Between the motor and the gears of a drum motor stands a housing that holds both in line. All z values start at the stator's end face and grow toward the gears; x and y start at the common axis, y up.

- Stator: 96.04 mm outside. Its winding stands out 24 mm, between 60 and 82 mm across.
- Four M5 tie screws at radius 52.5 mm, at 45 degrees and every 90 degrees on, pull the stator against this part.
- Rotor bearing 17 x 35 x 10 at z 23 to 33. It takes 126 N of thrust in both directions. A pinion 14.3 mm across passes on toward the gears.
- Gear cover joint at z = 42: four M6 screws reaching 11.5 mm in, at radius 38 mm, at 5, 62, 118 and 175 degrees; 6 mm dowels at 33 and 147 degrees, same radius.
- Needle bearings 18 mm outside and 12 mm long, at (-16.42, -27.38) and (16.97, -28.30), sunk 0.5 mm below the joint.
- It must slide into a 118 mm bore.
- Hot oil all round; 1,000 needed yearly.

Two sides set the form: a cup over the winding and a flat floor for the gears. The cup is 88 mm across at its mouth and 28 mm deep, left as cast with 2 degrees of draft and 2.5 mm fillets. Its hub reaches back inside the winding, which puts the rotor bearing close to the rotor and saves length.

The floor is 14 mm thick. That covers the 12 mm needle bearings and gives the M6 screws their thread. The rotor bearing sits between a shoulder at z = 33 and a circlip, so it takes thrust both ways.

A rim 114 mm across carries the tie-screw threads and laps 5 mm over the stator to centre it. It leaves 2 mm to the bore outside.

Grey iron is enough, since the fits are light and no keyed shaft tries to split it. It casts soundly and machines easily. The needle seats and dowel holes are cut in one set-up, because they fix the gear centres.

CAD program (FreeCAD, mm):

```python
"""Gear housing."""

from math import acos, cos, degrees, radians, sin, tan

import FreeCAD as App
import Part
from FreeCAD import Vector

LIGHT_PRESS = 0.02
EDGE = 0.5
ROTOR_CLIP = (37, 1.6, 1.5, -3.4, 7)
ROTOR_TEETH, FIRST_TEETH = (1, 11, 0.4, 20), (1, 49, -0.4, -20)
SECOND_CENTRES = 33.4
OUTPUT_TEETH, RING_TEETH = (1.5, 16, 0.6, 0), (1.5, 60, 0.6, 0)
SMALL_NEEDLE = (12, 18, 12)
DRAFT, CAST_R = 2, 2.5
WALL_R = 38
WALL_ANGLES = (5, 62, 118, 175)
DOWEL_ANGLES = (33, 147)
COVER_SCREW = 6
DOWEL_D = 6
DOWEL_DEPTH = 9
CUP_D, CUP_DEPTH, CUP_HUB_D, CUP_HUB_H, CUP_RIM_D, CUP_RIM_T, SKIRT = 88, 28, 48, 10, 114, 5, 5
HOUSING_L, PASSAGE_D = 42, 30
TIE_SCREW, TIE_R, TIE_ANGLES = 5, 52.5, (45, 135, 225, 315)
STATOR_D = 96
ROTOR_BEARING_D = 35
ROTOR_BEARING_W = 10
ROTOR_SHOULDER = 23


def polar(r, angle):
    return r * cos(radians(angle)), r * sin(radians(angle))


def circle_of(r, angles):
    return [polar(r, a) for a in angles]


def pitch_r(teeth):
    return teeth[0] * teeth[1] / 2 / cos(radians(teeth[3]))


FIRST_CENTRES = pitch_r(ROTOR_TEETH) + pitch_r(FIRST_TEETH)
THIRD_CENTRES = pitch_r(RING_TEETH) - pitch_r(OUTPUT_TEETH)
SPREAD = degrees(acos((FIRST_CENTRES**2 + THIRD_CENTRES**2 - SECOND_CENTRES**2) / (2 * FIRST_CENTRES * THIRD_CENTRES)))
MIDDLE_ANGLE, OUTPUT_ANGLE = 270 - SPREAD / 2, 270 + SPREAD / 2
MIDDLE_AT, OUTPUT_AT = polar(FIRST_CENTRES, MIDDLE_ANGLE), polar(THIRD_CENTRES, OUTPUT_ANGLE)
ROTOR_SEAT = ROTOR_SHOULDER + ROTOR_BEARING_W  # from the stator's end
SMALL_SEAT = SMALL_NEEDLE[1] - LIGHT_PRESS


def outline(z, *steps, inside=False):
    """A turned outline as (radius, z) points: steps of (diameter, end[, chamfer]) from z on, with each standing edge chamfered."""
    out, beyond = (-1, 1000) if inside else (1, 0)
    sizes, points = [beyond, *(step[0] for step in steps), beyond], []
    for before, after, (d, end, *edge) in zip(sizes, sizes[2:], steps):
        edge, = edge or [EDGE]
        first, last = (min(edge, max(out * (d - other) / 2, 0)) for other in (before, after))
        points += [(d / 2 - out * first, z), (d / 2, z + edge * (first > 0)), (d / 2, end - edge * (last > 0)), (d / 2 - out * last, end)]
        z = end
    return list(dict.fromkeys((round(r, 4), round(z, 4)) for r, z in points))


HOUSING_OUT = outline(-SKIRT, (CUP_RIM_D, CUP_RIM_T), (STATOR_D, HOUSING_L))
HOUSING_IN = outline(-SKIRT, (STATOR_D, 0), (CUP_HUB_D, CUP_DEPTH - CUP_HUB_H, 0), (ROTOR_BEARING_D, ROTOR_SEAT), (PASSAGE_D, HOUSING_L), inside=True)


def turned(outside, inside):
    """Revolves the section between two outlines."""
    points = [Vector(r, 0, z) for r, z in [*outside, *reversed(inside)]]
    section = Part.Face(Part.makePolygon(points + points[:1]))
    return section.revolve(Vector(0, 0, 0), Vector(0, 0, 1), 360)


def clip_groove(clip, face, way):
    """The groove of a circlip that bears on the face at z from above (1) or below (-1)."""
    floor, width = clip[:2]
    return Part.makeCylinder(floor / 2, width, Vector(0, 0, face + min(way * width, 0)))


def holes(places, d, z, depth):
    """Holes from the face at z; a negative depth goes down."""
    return [Part.makeCylinder(d / 2, abs(depth), Vector(x, y, z + min(depth, 0))) for x, y in places]


def cup_hollow():
    """The as-cast room for the winding's end."""
    lean, hub_z = tan(radians(DRAFT)), CUP_DEPTH - CUP_HUB_H
    room = Part.makeCone(CUP_D / 2 + 2 * SKIRT * lean, CUP_D / 2 - CUP_DEPTH * lean, CUP_DEPTH + 2 * SKIRT, Vector(0, 0, -2 * SKIRT))
    hub = Part.makeCone(CUP_HUB_D / 2 - (CUP_HUB_H + CAST_R) * lean, CUP_HUB_D / 2, CUP_HUB_H + CAST_R, Vector(0, 0, hub_z - CAST_R))
    hollow = room.cut(hub)
    corners = [e for e in hollow.Edges if isinstance(e.Curve, Part.Circle) and e.CenterOfMass.z > 0]
    return hollow.makeFillet(CAST_R, corners)


housing = turned(HOUSING_OUT, HOUSING_IN)
housing = housing.cut(cup_hollow())
housing = housing.cut(clip_groove(ROTOR_CLIP, ROTOR_SHOULDER, -1))  # this bearing takes the helical pinion's thrust both ways
through = CUP_DEPTH - CAST_R - HOUSING_L
housing = housing.cut(
    holes([MIDDLE_AT, OUTPUT_AT], SMALL_SEAT, HOUSING_L, through)
    + holes(circle_of(WALL_R, WALL_ANGLES), COVER_SCREW, HOUSING_L, through)
    + holes(circle_of(WALL_R, DOWEL_ANGLES), DOWEL_D, HOUSING_L, -DOWEL_DEPTH)
    + holes(circle_of(TIE_R, TIE_ANGLES), TIE_SCREW, -SKIRT, SKIRT + CUP_RIM_T)
)

result = housing
Part.show(result)
```
